- Job: close the rear of a servo motor over its angle sensor, and carry the sensor cable's outlet.
- Datum: the joint face on the motor's rear cover, z to the rear, y up.
- The rear cover has a 67.5 mm spigot, 2.5 high, and M3 threads at (35.8, 20.5) and every 90° from there. A rubber ring 67.8 by 75 mm, 1 thick, lies round the spigot.
- Inside: a 46 mm board whose screw heads reach z = 13.7, and a loop of cable cores at 27.5 mm radius.
- Outlet: 25 x 13 mm foot on a flat at y = 40, centred at z = 8, with two M3 screws 16 apart along x, reaching 4 mm in. The cable is 6 mm and passes the cap's wall in a rubber sleeve 7.4 mm across; a ferrule of 8.5 mm on it must not pull through.
- Room: 80 mm square, 30 mm long. Mounting screws pass the four corners.
- Splash and dust, up to 100 °C.
- 30,000 a year.

At 100 °C with threads to hold, a die casting in A380 suits this shape and number. A 5 mm plate with recessed corners takes the four screws. A dome 72 mm across at its top rises from it, to 18 mm in all. Its roof is 2.2 mm thick, which leaves about 2 mm over the board's screw heads.

The rubber ring sits in a recess 0.8 mm deep, to be squeezed by 0.2 mm when the plate meets metal. A ring of 75 mm outside keeps the plate from getting there: it holds 808 mm³ of rubber, and the recess, 75.8 mm across round the 67.5 mm spigot, has room for 744 mm³, so the plate stops up to 0.07 mm short. The recess can't well be wider, as only 0.9 mm of plate is left outside it at the recessed corners. The ring's designer is therefore asked to cut the ring to 73 mm outside instead of 75; its 575 mm³ then fill 77% of the room. The screws lie outside the ring and need no seals.

The dome is round but the outlet needs a flat, so a pad 26 mm wide comes out to y = 40; a slide in the die forms it. The cable's hole is 7.5 mm: the 6 mm jacket passes in its 7.4 mm sleeve and the 8.5 mm ferrule can't. The outlet's two threads are blind, 4.8 mm deep, with more than 1 mm of metal left behind the drill.

CAD program (build123d, mm):

```python
"""Encoder cap."""

import functools
import math
from build123d import *

PITCH = {2.5: 0.45, 3: 0.5, 4: 0.7, 5: 0.8, 6: 1.0, 10: 1.0}
M3_CLEAR = 3.4
DRAFT, CAST_R = 1.5, 0.8
FRAME = 80
FLAT_W, RECESS_R, LOBE_R = 49, 10, 1.5
SHIELD_END = 93
CAP_PLATE_END = 98
MOTOR_L = 111
TIE_AT = (35.8, 20.5)  # a cap screw near one end of each of the plate's four flats
CAP_D, CAP_WALL, CAP_EDGE_R = 72, 2.2, 2
CAP_BORE = 67.8
CAP_GASKET_D = 73  # asked of the ring's designer: at 75 its rubber overfills the recess
CAP_GASKET_SEAT = 0.8
FEED_THREAD_L = 4.8
FEED_AT = 101
FEED_BLOCK = (25, 13, 9.6)
FEED_SCREWS = 16
FEED_CABLE_HOLE = 7.5


def polar(radius, angle):
    return radius * math.cos(math.radians(angle)), radius * math.sin(math.radians(angle))


def turn(point, angle):
    c, s = polar(1, angle)
    return point[0] * c - point[1] * s, point[0] * s + point[1] * c


def four(point):
    return [turn(point, 90 * k) for k in range(4)]


def slope(angle):
    return math.tan(math.radians(angle))


CAP_SCREWS = four(TIE_AT)


def polygon(points, plane=Plane.XY, radius=0):
    with BuildSketch(plane) as sketch:
        Polygon(*points, align=None)
        if radius:
            fillet(sketch.vertices(), radius)
    return sketch.sketch


def rounded(corners, plane=Plane.XY):
    """A polygon whose corners are (x, y) or (x, y, radius)."""
    with BuildSketch(plane) as sketch:
        Polygon(*[c[:2] for c in corners], align=None)
        for radius in sorted({c[2] for c in corners if any(c[2:])}):
            fillet([v for v in sketch.vertices() if any(c[2:] == (radius,) and math.dist(c[:2], (v.X, v.Y)) < 1e-4 for c in corners)], radius)
    return sketch.sketch


def profile(points):
    """Half a section about z, as (radius, z)."""
    return rounded(points, Plane.XZ)


def rectangle(x0, x1, y0, y1, radius=0):
    return polygon([(x0, y0), (x1, y0), (x1, y1), (x0, y1)], radius=radius)


def circle(diameter, at=(0, 0)):
    with BuildSketch() as sketch:
        with Locations(at):
            Circle(diameter / 2)
    return sketch.sketch


def drafted(sketch, start, end, angle=DRAFT):
    """A flat sketch drawn from z = start to z = end, narrowing on its way."""
    face = sketch.face()
    body = Solid.extrude_taper(face if face.normal_at().Z > 0 else -face, (0, 0, abs(end - start)), angle)
    return (body if end > start else body.mirror(Plane.XY)).translate((0, 0, start))


def block(x0, x1, y0, y1, z0, z1):
    return Solid.make_box(x1 - x0, y1 - y0, z1 - z0, Plane((x0, y0, z0)))


def drill_depth(size, depth):
    return depth + 1.5 * PITCH[size] + 0.1


def tapped(size, depth, point=118):
    """A blind tapped hole from z = 0 downward, with its drilled end."""
    core, floor = (size - PITCH[size]) / 2, -drill_depth(size, depth)
    with BuildPart() as hole:
        revolve(profile([(0, 0), (size / 2, 0), (size / 2, -depth), (core, -depth), (core, floor), (0, floor - core / slope(point / 2))]), Axis.Z)
    return hole.part


def lobed_points():
    """The motor's section: four flats with a recess between each two, as (x, y, corner radius)."""
    a, b = FRAME / 2, FLAT_W / 2
    return [(*turn(p, 90 * k), r) for k in range(4) for *p, r in ((a, b, LOBE_R), (b, b, RECESS_R), (b, a, LOBE_R))]


@functools.cache
def cap_casting():
    plate, height = CAP_PLATE_END - SHIELD_END, MOTOR_L - SHIELD_END
    pad, pad_end = FEED_BLOCK[0] / 2 + 0.5, FEED_AT - SHIELD_END + FEED_BLOCK[1] / 2 + 0.3
    with BuildPart() as casting:
        root = CAP_D / 2 + (height - plate) * slope(DRAFT)
        revolve(profile([(0, 0), (root + 1, 0), (root + 1, plate), (root, plate, CAST_R), (CAP_D / 2, height, CAP_EDGE_R), (0, height)]), Axis.Z)
        add(drafted(rounded(lobed_points()), 0, plate))
        add(drafted(rectangle(-pad, pad, CAP_D / 4, FRAME / 2 + 2), 0, pad_end) & block(-pad, pad, 0, FRAME / 2, 0, pad_end))
        room = drafted(circle(CAP_BORE), 0, height - CAP_WALL)
        add(room.fillet(1, [room.edges().sort_by(Axis.Z)[-1]]), mode=Mode.SUBTRACT)
        add(drafted(circle(CAP_GASKET_D + 2.8), 0, CAP_GASKET_SEAT, 2 * DRAFT), mode=Mode.SUBTRACT)  # with room for the squeezed rubber to spread
    return casting.part


with BuildPart() as cap:
    add(cap_casting())
    with Locations(*CAP_SCREWS):
        Hole(M3_CLEAR / 2)
    with BuildSketch(Plane.XZ.offset(-FRAME / 2)):
        with Locations((0, FEED_AT - SHIELD_END)):
            Circle(FEED_CABLE_HOLE / 2)
    extrude(amount=FRAME / 4, mode=Mode.SUBTRACT)
    with Locations(*[Plane((k * FEED_SCREWS / 2, FRAME / 2, FEED_AT - SHIELD_END), z_dir=(0, 1, 0)) for k in (-1, 1)]):
        add(tapped(3, FEED_THREAD_L, 140), mode=Mode.SUBTRACT)

result = cap.part
```
